The last turning piece of a welding robot joins the torch mount to the final drive. Distances run forward from the drive's output face, which is 66 mm across, stands 3 mm proud of its housing and has eight M4 threads on a 58 mm circle. The mount has four M6 screws on 63 mm, a 6 mm dowel on the same circle midway between two of them, and a 50 mm centring bore; its front locating end belongs at 19 mm. A fixed tube, 39.8 mm outside and 37 mm inside, comes through the drive and ends at 9.5 mm; a torch lead with a 35 mm fitting runs in it. Grease from the drive mustn't creep out along the tube. The tool weighs 12 kg, with peaks of 33 N m about the axis and 74 N m across it. A 6 mm gauge blade must find the zero position. Build 400 yearly.

Nearly everything here is round about one axis, so it is turned in one piece, then drilled and reamed.

The plate between output and mount is 11 mm thick. That leaves only 7 mm of thread for the M6 screws, with 2 mm of metal under their drilled holes. Such short threads call for steel, and C45 does it; aluminium would want a thicker plate.

A lip 2 mm deep fits over the 66 mm output and centres the flange, 1 mm clear of the housing. Eight M4 screws sit in 4 mm counterbores, flush with the mount's face, between the M6 threads. They just clear the 50 mm spigot, which runs on to 19 mm.

The bore is 40.4 mm round the fixed tube, and narrows to 37 mm in front of its end with 0.5 mm to spare. A groove in it holds an O-ring that runs on the tube and stops the grease. A notch for the gauge blade is milled right across the rim, with parallel sides 6 mm apart and a flat floor, 2 mm deep. With a round floor at that depth its mouth would be only 5.6 mm wide, and the 6 mm blade wouldn't enter. Under the notch, 2 mm of the lip's 4 mm wall remain.

The model, in CadQuery:

```python
"""Tool flange."""

import cadquery as cq

PITCH = {3: 0.5, 4: 0.7, 5: 0.8, 6: 1, 8: 1.25, 10: 1.5, 12: 1.75}
CLEARANCE = {3: 3.4, 4: 4.5, 5: 5.5, 6: 6.6, 8: 9, 10: 11, 12: 13.5}
CAP_HEAD = {3: 5.5, 4: 7, 5: 8.5, 6: 10, 8: 13, 10: 16, 12: 18}  # ISO 4762

FLANGE_X = 105
ZERO_BLADE = 6

J6_OUT_Z, J6_OUT_D = 16, 66
J6_OUT_RING = (58, 8, 4)  # bolt circle, count, thread
SPIGOT = 2
WRIST_FRONT = 70
SLOT_FLOOR = 25.5
WRIST_TUBE_OD = 39.8
WRIST_TUBE_ID = 37
WRIST_TUBE_LENGTH = 70
J6_OUTPUT_X = WRIST_FRONT + J6_OUT_Z
TOOL_D, TOOL_PLATE_T, TOOL_SPIGOT = 74, 11, 50
TOOL_PCD = 63  # the holes of ISO 9409-1-63-4-M6; the tool is centred on the spigot
FLANGE_SCREW_GRIP = 7
TOOL_GROOVE = (42.3, 1.9, 4)  # diameter, width, z


def contour(*corners):
    """A lathe profile from (diameter, z) corners; a third figure breaks that corner at 45 degrees."""
    points, out = [cq.Vector(c[0] / 2, c[1]) for c in corners], []
    for k, (p, corner) in enumerate(zip(points, corners)):
        ends = [p + (q - p).normalized() * corner[2] for q in (points[k - 1], points[(k + 1) % len(points)])] if len(corner) > 2 else [p]
        out += [(round(q.x, 4), round(q.y, 4)) for q in ends]
    return out


TOOL_LENGTH = FLANGE_X - J6_OUTPUT_X
TOOL_BORE = WRIST_TUBE_OD + 0.6
TOOL_STEP = SLOT_FLOOR + WRIST_TUBE_LENGTH + 0.5 - J6_OUTPUT_X
TOOL_PROFILE = contour(
    (TOOL_BORE, 0, 0.5),
    (J6_OUT_D, 0),
    (J6_OUT_D, -SPIGOT, 0.3),
    (TOOL_D, -SPIGOT, 0.5),
    (TOOL_D, TOOL_PLATE_T, 1),
    (TOOL_SPIGOT, TOOL_PLATE_T),
    (TOOL_SPIGOT, TOOL_LENGTH, 1),
    (WRIST_TUBE_ID, TOOL_LENGTH, 1),
    (WRIST_TUBE_ID, TOOL_STEP, 0.5),
    (TOOL_BORE, TOOL_STEP),
)

flange = cq.Workplane("XZ").polyline(TOOL_PROFILE).close().revolve(360, (0, 0, 0), (0, 1, 0))

groove = cq.Workplane("XY", origin=(0, 0, TOOL_GROOVE[2])).circle(TOOL_GROOVE[0] / 2).extrude(TOOL_GROOVE[1])
flange = flange.cut(groove)

# screw holes, tapped holes and dowel hole, all from the tool face
pcd, count, thread = J6_OUT_RING
flange = (
    flange.copyWorkplane(cq.Workplane("XY", origin=(0, 0, TOOL_PLATE_T)))
    .polarArray(pcd / 2, 180 / count, 360, count)
    .cboreHole(CLEARANCE[thread], CAP_HEAD[thread] + 0.5, TOOL_PLATE_T - FLANGE_SCREW_GRIP)
    .polarArray(TOOL_PCD / 2, 45, 360, 4)
    .cboreHole(6 - PITCH[6], 6, 7, depth=7 + 2 * PITCH[6])
    .pushPoints([(0, TOOL_PCD / 2)])
    .hole(6, 7)
)

# zero mark, milled from outside, right across the rim, so that its floor is flat
zero = cq.Workplane("XY", origin=(TOOL_D / 2 - 2, 0, 0)).box(3, ZERO_BLADE, 40, centered=(False, True, True))
result = flange.cut(zero)
```
